This cover forms the battery bay under a small drone, and carries the battery plug and an infrared receiver. Datum: floor level between the four rotors, y to the tail, z up.

- Frame deck above at z 17.7, 0.8 thick, with 1.7 mm holes at (±13.7, 0) and 1.4 mm holes at (±12, 3.2). Two of the canopy's 1.4 mm screws come up through the 1.7 mm holes from below.
- Pack: 19.3 wide, z 5.9 to 15.6, slides in from the tail up to y −14.3.
- Plug: 6 wide, y −16.9 to −14.3, z 8.6 to 14.2; flange 7.6 × 1 at its front. Plugging and pulling: up to 15 N.
- Receiver: body x −7.4 to −0.45, 5 long, underside z 5.1; 4 mm dome facing down at (−4.45, −22); leads rise at x 0.35. The frame's chin is above it at z 8; the chin's rear wall comes down from the deck at y −18, just ahead of the bay.

The pack gets warm. Keep above z 2. 100,000 a year.

I make it one PP moulding, a tray open to the tail with 0.8 mm walls and a 1.1 mm floor. It is 19.5 mm wide inside at the floor and widens upwards like the pack, which leaves about 0.2 mm on each side. The floor ends in a 30° ramp that leads the pack in, and five slots of 11 × 1.5 mm let its heat out.

Two ears, 1.3 mm thick, lie under the deck and take the shared screws. Two 1.2 mm pegs locate the cover. If friction gave nothing, they would carry the 15 N at 15 / 2.26 mm² = 6.6 MPa.

The plug's flange is pressed down into two grooved pillars, 0.06 mm tighter than the flange, which hold it against both push and pull. Ahead of the bay, two ribs carry a pocket for the receiver. The dome looks out through a 4.2 mm hole, and the pocket's underside is at z 4.3, clear of the ground.

CAD program (CadQuery, mm):

```python
"""Belly cover."""

import math
import cadquery as cq

WALL = 0.8  # polypropylene pieces
PLAY = 0.05  # round a piece that is trapped between two others
ROTOR_X = 27
PEG_D = 1.2
PEG_GRIP = 0.06
DECK_Z = 17.7
BULKHEAD_Y = -18
LED_PITCH = 2.54
RECEIVER = (6.95, 5, 2.8)
DOME_D = 4
DOME_FROM_LEADS = 4
RECEIVER_BEND = 0.8
RECEIVER_X, RECEIVER_Y, RECEIVER_Z, POCKET_TOP = -4.45, -22, 5.1, 7.65
CLEAR_D = 1.7
ARM_SCREW_X = 13.7
EAR_T = 1.3
PACK_FRONT = -14.3
PACK_REAR = 23.3
PACK_W = 19.1
BAY_W, BAY_FLOOR, BAY_BASE, EAR_L, EAR_X, EAR_PEG = PACK_W + 0.4, 5.8, 1.1, 9, 15.7, (12, 3.2)
BAY_KNEE_Z, FLOOR_END, BAY_LEAD_IN = 7.45, 19.3, 0.6
PLUG, PLUG_FLANGE, PLUG_Z, PLUG_GROOVE_H = (6, 2.6, 5.6), (7.6, 1), 8.6, 5
PLUG_Y = PACK_FRONT - PLUG[1] / 2


def tan(degrees):
    return math.tan(math.radians(degrees))


def turned(*points):
    """A ring or disc about z from its (r, z) section."""
    return cq.Workplane("XZ").polyline(points).close().revolve(360, (0, 0, 0), (0, 1, 0))


def drafted(x0, x1, y0, y1, z0, z1, draft):
    """A block that has these sizes at z0 and narrows toward z1."""
    return (
        cq.Workplane("XY", origin=((x0 + x1) / 2, (y0 + y1) / 2, z0))
        .rect(abs(x1 - x0), abs(y1 - y0))
        .extrude(z1 - z0, taper=draft)
    )


def across(*points):
    """A (y, z) profile drawn right across the body."""
    return cq.Workplane("YZ").polyline(points).close().extrude(ROTOR_X, both=True)


def bay_form(wall=0.0):
    """The belly cover's outer body, or with a wall the room inside it, which is open to the tail. Its front slopes up to the chin."""
    half, nose, end, floor = BAY_W / 2 + WALL - wall, 8.9 - wall, PACK_REAR + 2 * bool(wall), BAY_FLOOR - BAY_BASE * (1 - wall / WALL)
    front, knee = BULKHEAD_Y + 0.06 + 1.15 * wall, PACK_FRONT - 0.7 + wall / 3
    rise = DECK_Z - floor
    outline = [(nose, front), (half, knee), (half, end), (-half, end), (-half, knee), (-nose, front)]
    foot = cq.Wire.makePolygon([cq.Vector(x, y, floor) for x, y in outline], close=True)
    head = foot.offset2D(rise * tan(0.6), "intersection")[0].translate(cq.Vector(0, 0, rise))
    bay = cq.Workplane(obj=cq.Solid.makeLoft([foot, head]))
    bay = bay.cut(across((front - 0.5, BAY_KNEE_Z + 0.35 + wall / 2), (front - 0.5, floor - 1), (knee + 1.2, floor - 1)))
    if not wall:  # above the slope the front leans back, for the core that forms the receiver's pocket
        bay = bay.cut(across((front - 0.5, BAY_KNEE_Z - 0.5), (front - 0.035, BAY_KNEE_Z - 0.5), (front + 0.08, DECK_Z + 1), (front - 0.5, DECK_Z + 1)))
    return bay


def bay_tail():
    """What is cut away from the bay's lower edge at the tail."""
    floor, reach = BAY_FLOOR - BAY_BASE, PACK_REAR - FLOOR_END
    return across((FLOOR_END - 0.03, floor - 1), (FLOOR_END, BAY_FLOOR + 0.8), (PACK_REAR + 1, BAY_FLOOR + 0.8 + reach), (PACK_REAR + 1.5, floor - 1))


def receiver_pocket(wall=0.0):
    """The room for the receiver and its leads, or with a wall the pocket round them."""
    end, play = RECEIVER_X + DOME_FROM_LEADS, 0.1 + wall
    foot, height = RECEIVER_Z - wall, POCKET_TOP - RECEIVER_Z + wall
    body = (
        cq.Workplane("XY", origin=(end - RECEIVER[0] / 2, RECEIVER_Y, foot))
        .rect(RECEIVER[0] + 2 * play, RECEIVER[1] + 2 * play)
        .extrude(height)
        .edges("|Z")
        .fillet(play)
    )
    leads = (
        cq.Workplane("XY", origin=(end + RECEIVER_BEND / 2 + 0.1, RECEIVER_Y, foot))
        .rect(RECEIVER_BEND + 0.4 + 2 * play, 2 * LED_PITCH + 0.5 + 2 * play)
        .extrude(height)
        .edges("|Z")
        .fillet(play)
    )
    return body.union(leads)


floor = BAY_FLOOR - BAY_BASE
belly = bay_form().faces("<Z").edges("|Y").chamfer(0.4)

# ears under the side arms
ears = (
    cq.Workplane("XY", origin=(0, 0, DECK_Z))
    .rect(2 * EAR_X, EAR_L)
    .extrude(-EAR_T)
    .edges("|Z")
    .fillet(2)
)
belly = belly.union(ears).union(receiver_pocket(WALL))

# two ribs from the sloping front carry the pocket
ribs = (
    cq.Workplane("XY", origin=(RECEIVER_X + DOME_FROM_LEADS - RECEIVER[0] / 2, RECEIVER_Y, floor))
    .rarray(RECEIVER[0] - WALL, 1, 2, 1)
    .box(WALL, PACK_FRONT - RECEIVER_Y, POCKET_TOP - floor, centered=(True, False, False))
)
belly = belly.union(ribs).cut(receiver_pocket()).cut(bay_form(WALL)).cut(bay_tail())

dome = cq.Workplane("XY", origin=(RECEIVER_X, RECEIVER_Y, RECEIVER_Z)).circle(DOME_D / 2 + 0.1).extrude(-WALL)
belly = belly.cut(dome)

# the floor's end is a ramp of 30 degrees
ramp = (
    cq.Workplane("YZ")
    .polyline([
        (FLOOR_END - BAY_LEAD_IN / tan(30), BAY_FLOOR),
        (FLOOR_END + 0.1, BAY_FLOOR),
        (FLOOR_END + 0.1, BAY_FLOOR - BAY_LEAD_IN - 0.1 * tan(30)),
    ])
    .close()
    .extrude(BAY_W / 2, both=True)
)
belly = belly.cut(ramp)

peg = turned((0, 0), (PEG_D / 2, 0), (PEG_D / 2, WALL - 0.3), (PEG_D / 2 - 0.2, WALL), (0, WALL))
for s in (1, -1):
    belly = belly.union(peg.translate((s * EAR_PEG[0], EAR_PEG[1], DECK_Z)))

back, top = PLUG_Y - PLUG[1] / 2, PLUG_Z + PLUG_GROOVE_H
for s in (1, -1):  # two grooved pillars grip the plug's flange from foot to head, and take the plugging force both ways
    pillar = drafted(s * (PLUG[0] / 2 + PLAY), s * (PLUG_FLANGE[0] / 2 + WALL + 0.1), BULKHEAD_Y + 0.3, back + PLUG_FLANGE[1] + WALL + 0.1, BAY_FLOOR, top, 0.55)
    belly = belly.union(pillar.intersect(bay_form(WALL / 2)))

groove = cq.Workplane("XY", origin=(0, back + PLUG_FLANGE[1] / 2, PLUG_Z)).box(
    PLUG_FLANGE[0] - PEG_GRIP, PLUG_FLANGE[1] - PEG_GRIP, PLUG_GROOVE_H, centered=(True, True, False)
)
mouth_w, mouth_l, flare = PLUG_FLANGE[0] - 2 * PEG_GRIP, PLUG_FLANGE[1] - 2 * PEG_GRIP, 0.5 * tan(25)
mouth = (
    cq.Workplane("XY", origin=(0, back + PLUG_FLANGE[1] / 2, top - 0.5))
    .rect(mouth_w, mouth_l)
    .workplane(offset=0.5)
    .rect(mouth_w + 2 * flare, mouth_l + 2 * flare)
    .loft()
)
belly = belly.cut(groove).cut(mouth)

# vents
vents = cq.Workplane("XY", origin=(0, -1, floor)).rarray(1, 3.5, 1, 5).slot2D(11, 1.5).extrude(BAY_BASE)
belly = belly.cut(vents)

screws = (
    cq.Workplane("XY", origin=(0, 0, DECK_Z))
    .rarray(2 * ARM_SCREW_X, 1, 2, 1)
    .circle(CLEAR_D / 2)
    .extrude(-EAR_T)
)
result = belly.cut(screws)
```
